In a sealed servo joint of a rescue robot, this shaft carries the motor's rotor and drives the reducer's wave generator at up to 800 rpm and 0.6 Nm; 120 are needed a year. Measured in mm from the joint's output face, it fits a wave generator (bore 10, 16 to 24, held from the front by a 1 mm DIN 471 circlip), a spacer (24 to 27.4), 6800 bearings (10 × 19 × 5) starting at 27.4 and 49.5, a rotor (bore 16, 35.5 to 46.5, fitted from the rear and bonded), a brake disc (bore 10.04, 56.8 to 63.2) and an encoder ring magnet (bore 9, 68 to 70). Generator and disc have keyways for 3 × 3 × 6 keys centred at 21 and 60, a slow 4 mm rod passes through the whole shaft to a bush 7 across at 66.5 to 69.5, and everything must stay between 10 and 72.5.

Everything here is round and coaxial, so the shaft is turned, and the two keyseats are milled afterwards. I choose 303 stainless because it is hardly magnetic and doesn't short the field of the ring magnet at its end.

The steps follow the order of fitting. A collar of 18 mm stops the rotor at 35.5. Shoulders of 12.5 mm stop both bearings, and touch only their inner rings. The bearing journals are 10.005 mm, a light press. A groove 9.6 mm across and 1.1 wide, ending at 16, takes the circlip, which holds generator and spacer against the front bearing.

The bore of 4.5 mm leaves 0.25 mm round the rod, and opens to 6.97 mm at the rear to grip the bush. Under each keyseat, 1.8 mm deep, 0.95 mm of wall remains. That is thin, but 0.6 Nm puts only about 3 MPa of shear into the plain 10 / 4.5 mm tube.

CAD program (CadQuery, mm):

```python
"""Rotor shaft. Hollow, for the rod that brings the output's angle to the board. A circlip holds the wave generator and its spacer against the front bearing."""

import cadquery as cq

BEARINGS = {686: (6, 13, 5), 6800: (10, 19, 5), 6801: (12, 21, 5), 6901: (12, 24, 6), 6201: (12, 32, 10)}
KEYWAY = {2: (1.2, 1), 3: (1.8, 1.4), 5: (3, 2.3)}      # DIN 6885: depth in the shaft and in the hub
LEAD_IN = 0.3
PRESS, SLIP = 0.03, 0.04               # off the bush's seat in the bore, and off the seats of rotor and magnet
JOURNAL_GRIP = 0.005
WAVE_Z = 16
REDUCER_L = 24
FRONT_BEARING_Z, REAR_BEARING_Z = 27.4, 49.5
STATOR_Z = 36
STATOR_L = 10
ROTOR_BORE = 16
BRAKE_Z = 56.5
SHAFT_BORE, SHAFT_END, SHAFT_TOP, SHOULDER_D, JOINT_KEY = 4.5, 14, 70, 12.5, (3, 6)
CLIP_GROOVE = (9.6, 1.1)
ROD_BUSH, ROD_BUSH_Z = (6, 7, 3), 66.5
ROTOR_MAGNET = (9, 21, 2)


def stepped(start, outside, inside, lead=LEAD_IN):
    """The section of a turned piece. Its steps are (diameter, up to z), and each outer corner has a lead-in."""
    def line(steps):
        levels = [start, *(z for _, z in steps)]
        return [point for (d, _), low, high in zip(steps, levels, levels[1:]) for point in ((d / 2, low), (d / 2, high))]
    corners = line(outside) + line(inside)[::-1]
    profile = []
    for before, here, after in zip(corners[-1:] + corners, corners, corners[1:] + corners[:1]):
        corner = cq.Vector(*here)
        back, on = cq.Vector(*before) - corner, cq.Vector(*after) - corner
        if on.cross(back).z > 0:
            size = min(lead, back.Length / 3, on.Length / 3)
            profile += [(corner + way.normalized() * size).toTuple()[:2] for way in (back, on)]
        else:
            profile.append(here)
    return cq.Workplane("XZ").polyline(profile).close()


def keyseat(d, z, width, length):
    """In a shaft along z, on its +x side."""
    return (
        cq.Workplane("YZ", origin=(d / 2 - KEYWAY[width][0], 0, z))
        .slot2D(length + width, width, 90)
        .extrude(2 * width)
    )


def journal_of(number):
    """The journal that a bearing is pressed onto, and its length."""
    return BEARINGS[number][0] + JOURNAL_GRIP, BEARINGS[number][2]


WAVE_KEY_Z, BRAKE_KEY_Z = REDUCER_L - JOINT_KEY[1] / 2, BRAKE_Z + 3.5

journal, width = journal_of(6800)
groove, wide = CLIP_GROOVE
shaft = stepped(
    SHAFT_END,
    [(journal, WAVE_Z - wide), (groove, WAVE_Z), (journal, FRONT_BEARING_Z + width), (SHOULDER_D, STATOR_Z - 2), (18, STATOR_Z - 0.5),
     (ROTOR_BORE - SLIP, STATOR_Z + STATOR_L + 0.5), (SHOULDER_D, REAR_BEARING_Z), (journal, SHAFT_TOP - ROTOR_MAGNET[2]), (ROTOR_MAGNET[0] - SLIP, SHAFT_TOP)],
    [(SHAFT_BORE, ROD_BUSH_Z), (ROD_BUSH[1] - PRESS, SHAFT_TOP)],
).revolve(360, (0, 0, 0), (0, 1, 0))
for z in (WAVE_KEY_Z, BRAKE_KEY_Z):
    shaft = shaft.cut(keyseat(BEARINGS[6800][0], z, *JOINT_KEY))

result = shaft
```
